A folding propeller blade swings on this part, between a hub below and a flat plate above.

- An M8 bolt runs through plate and this part into the hub's thread, and must be fully tight while the blade still turns.
- The plate also lies on two walls of the hub, which stand 23.2 mm above this part's seat.
- Blade eye: filled nylon, 20 mm thick, bore 14.0 mm at mid-height and 14.2 mm at its faces.
- Also on the pivot: two PTFE washers, 1 mm thick, and one soft silicone washer, 1.5 mm thick, all with 14 mm bores.
- The blade should drag lightly, so that it doesn't flap when the rotor stands still.
- Pull from the blade: 6.4 kN sideways at full speed. Swing: a little over ±90°, slow.
- Rain and spray liquid reach it. 4,000 a year.

The bolt must clamp metal, not the blade, so a steel spacer takes its force. The length does the real work. Eye and washers stack to 20 + 2 + 1.5 = 23.5 mm; the sleeve is 23.2 mm, level with the hub's walls, so that the plate lies flat on both. Tightening therefore squeezes the silicone by 0.3 mm, a fifth of its thickness, and the drag stays the same however hard the bolt is pulled.

The outside is 13.8 mm, 0.2 mm under the eye's tightest bore. Pressure on the nylon is 6,400 / (13.8 × 20) = 23 MPa. The 8.2 mm bore clears the bolt and leaves a 2.8 mm wall, 97 mm² of steel under the clamp.

Stainless 303 turns freely and stands the wet. Bar, bore and part-off take one chucking. A 0.4 mm chamfer on one outer edge leads the blade on.

The part in FreeCAD (millimetres):

```python
"""Pivot sleeve."""

import FreeCAD as App
import Part
from FreeCAD import Vector

PIVOT_D = 14
PIVOT_BORE = 8.2
EYE_T = 20
SLIP_T = 1
PAD_T = 1.5
HUB_GAP = EYE_T + 2 * SLIP_T + 0.8 * PAD_T  # the squeezed pad makes the washers drag on the blade


def ring(outer, inner, length):
    body = Part.makeCylinder(outer / 2, length)
    bore = Part.makeCylinder(inner / 2, length + 2, Vector(0, 0, -1))
    return body.cut(bore)


sleeve = ring(PIVOT_D - 0.2, PIVOT_BORE, HUB_GAP)
top_rim = [
    e for e in sleeve.Edges
    if isinstance(e.Curve, Part.Circle)
    and abs(e.Curve.Center.z - HUB_GAP) < 1e-4
    and e.Curve.Radius > (PIVOT_D + PIVOT_BORE) / 4
]
sleeve = sleeve.makeChamfer(0.4, top_rim)

result = sleeve
Part.show(result)
```
